Design the bright rod of a dummy hydraulic ram on a model grab. It slides by hand, and the drag on it holds a scoop open. The datum is the pin through its lower end.

The pin is 1.5 mm, between two lugs with inner faces 1.86 mm apart; leave 0.15 mm on each side. With the ram at its shortest, the barrel's mouth is 2.5 mm above the datum. The barrel's 1.6 mm bore ends 16.4 mm above it in a 118° drill point, and the rod must bottom there, as the opening stop. From there the rod runs out by 9.7 mm. Even then it must fill a soft liner that reaches 1.9 mm in from the mouth. The liner has a 1.25 mm bore and should be squeezed by about a fifth in its 2.4 mm seat.

The drag is 1.4 N. It has to look like a polished ram, and 10,000 are needed a year.

The liner's wall is 0.575 mm when free. A 1.5 mm rod leaves it 0.45 mm in its seat, a squeeze of 22%, and has 0.1 mm of play in the bore.

The length follows from the stop. The tip has a 0.3 mm chamfer and enters the drill point slightly, so the rod is 16.6 mm long from the pin's axis. Run out by 9.7 mm, it still has 4.4 mm inside the barrel, well past the liner. The chamfer also opens the soft liner at assembly.

A rod with an eye is an eye bolt in small, and is made like one. The shank is extruded in C10C steel, the rest of the slug is upset into a ball, and the ball is trimmed to two flats and drilled. The ball is 3.3 mm across, which clears the mouth at the short end. The flats are 1.56 mm apart, and the hole is 1.55 mm with a lead-in at both ends. Chrome plating gives the bright, smooth surface.

The part in build123d (millimetres):

```python
"""Piston rod."""

from math import atan2, cos, degrees, hypot, radians, sin, tan
from build123d import *

FULL_OPEN = 72  # degrees the scoop has turned from shut when the rod bottoms in its barrel
DRILL_POINT = 118
LEAD_IN = 0.2  # 90 degree countersink where a pin, a rivet or the liner goes in
PIN_HOLE = 1.55  # in the near ear of a fork and in the eye
HINGE_X = 3.4
RAM_X, RAM_Z = 4.7, 25
ROD_EYE = (7.1, -3.2)
ROD_D, EYE_R, EYE_T = 1.5, 1.65, 1.56
BORE_D, BORE_END = 1.6, 3.2  # at the closing stop 4.4 of the rod is still in the barrel, and 1.7 in this bore
ROD_TIP = 0.3  # chamfer


def slope(angle):
    return tan(radians(angle))


def swung(point, angle):
    """A point of the shell, seen from the hinge, with the shell open by that angle."""
    a = radians(angle)
    return point[0] * cos(a) - point[1] * sin(a), point[0] * sin(a) + point[1] * cos(a)


def ram(angle):
    """Length of a ram from pin to pin, and its lean from plumb."""
    x, z = swung(ROD_EYE, angle)
    out, down = HINGE_X + x - RAM_X, RAM_Z - z
    return hypot(out, down), degrees(atan2(out, down))


ROD_L = ram(FULL_OPEN)[0] - BORE_END + ((BORE_D - ROD_D) / 2 + ROD_TIP) / slope(DRILL_POINT / 2)


def drill_way(start, along, d, depth, sink):
    """What a twist drill takes out, to that depth at its full diameter, under a 90 degree countersink of the diameter sink."""
    mouth = [(0, -LEAD_IN), (sink / 2, -LEAD_IN), (sink / 2, 0), (d / 2, (sink - d) / 2)] if sink else [(0, 0), (d / 2, 0)]
    with BuildPart() as way:
        with BuildSketch(Plane.XZ):
            Polygon(*mouth, (d / 2, depth), (0, depth + d / 2 / slope(DRILL_POINT / 2)), align=None)
        revolve(axis=Axis.Z)
    return way.part.moved(Location(Plane(start, z_dir=along)))


def drill_ways(holes):
    """A hole is (start, along, diameter, depth, countersink or None)."""
    return [drill_way(*hole) for hole in holes]


def cross_hole(middle, along, half, d, both=False):
    """A hole through what is 2 x half wide, with a lead-in where the drill enters, or at both ends."""
    a, b, way = Vector(middle) - Vector(along) * half, Vector(middle) + Vector(along) * half, Vector(along)
    return [(a, way, d, 2 * half + 0.5, d + 2 * LEAD_IN)] + [(b, -way, d, 2 * LEAD_IN, d + 2 * LEAD_IN)] * both


def piston_rod_holes():
    return cross_hole((0, 0, 0), (0, 1, 0), EYE_T / 2, PIN_HOLE, both=True)


with BuildPart() as rod:
    with BuildSketch():
        Circle(ROD_D / 2)
    extrude(amount=ROD_L)
    chamfer(rod.edges().sort_by(Axis.Z)[-1], ROD_TIP)
    with BuildPart():  # the eye: a ball with two flats
        Sphere(EYE_R)
        Box(3 * EYE_R, EYE_T, 3 * EYE_R, mode=Mode.INTERSECT)
    add(drill_ways(piston_rod_holes()), mode=Mode.SUBTRACT)

result = rod.part
```
